The outer bars of a camera lift's scissor are 30 × 8 mm stainless, and at mid-length each is bored 12 mm for a bush. Design a reinforcement for the outer face there, one per bar, ten a year.

The centre pin is a 10 mm shoulder screw. Its 16 mm head stands 7.5 mm off the bar's outer face. The bar can't slide that far along the pin: it is welded to its twin across the lift, and the flange of the twin's bush meets the inner bar beside it after 0.5 mm. We still want the gap under the head down to between 1 and 2 mm. Bending at the pin is 44 N m in the plane of the bar, with the lift at its lowest. The reinforcement is welded on and must not touch the turning pin. Wet, gritty surroundings.

Two things are asked: restore some of the section lost at the bore, and take up the space under the pin's head. A 6 mm plate does both, leaving a gap of 1.5 mm. The bar's float stays at the 0.5 mm that the bush flanges allow.

It is laser-cut from 304, which welds to the stainless bar. At 22 mm wide it leaves 4 mm of bar on each side for a fillet weld. Its 13 mm hole clears the pin, and the 16 mm head still overlaps the rim.

The bar alone, at its bore, has a section modulus of 1,123 mm³ and sees 39 MPa; with the plate it has 1,405 mm³ and sees 31. So strength was never critical, and the gap under the head sets the thickness. The plate is 170 mm long.

CAD program (build123d, mm):

```python
"""Doubler."""

from build123d import *

X = Vector(1, 0, 0)
Y = Vector(0, 1, 0)
Z = Vector(0, 0, 1)
CUT = Mode.SUBTRACT
BUSH_D = 12
DOUBLER = (170, 22, 6)


def across(axis, at):
    return {"X": Plane.YZ.offset(at), "Y": Plane.XZ.offset(-at), "Z": Plane.XY.offset(at)}[axis]


def pull(sketch, axis, span, mode):
    extrude(sketch.sketch, amount=span[1] - span[0], dir={"X": X, "Y": Y, "Z": Z}[axis], mode=mode)


def block(axis, span, u, v, r=0, mode=Mode.ADD):
    u, v = [(-s, s) if isinstance(s, (int, float)) else sorted(s) for s in (u, v)]
    with BuildSketch(across(axis, span[0])) as sketch:
        with Locations((sum(u) / 2, sum(v) / 2)):
            RectangleRounded(u[1] - u[0], v[1] - v[0], r) if r else Rectangle(u[1] - u[0], v[1] - v[0])
    pull(sketch, axis, span, mode)


def holes(points, out, d, depth):
    """out points away from the face that they enter."""
    with Locations(*[Plane(p, z_dir=out).location for p in points]):
        Cylinder(d / 2, depth, align=(Align.CENTER, Align.CENTER, Align.MAX), mode=CUT)


length, width, t = DOUBLER
with BuildPart() as p:
    block("Z", (0, t), length / 2, width / 2, 2)
    holes([(0, 0, t)], Z, BUSH_D + 1, t)

result = p.part
```
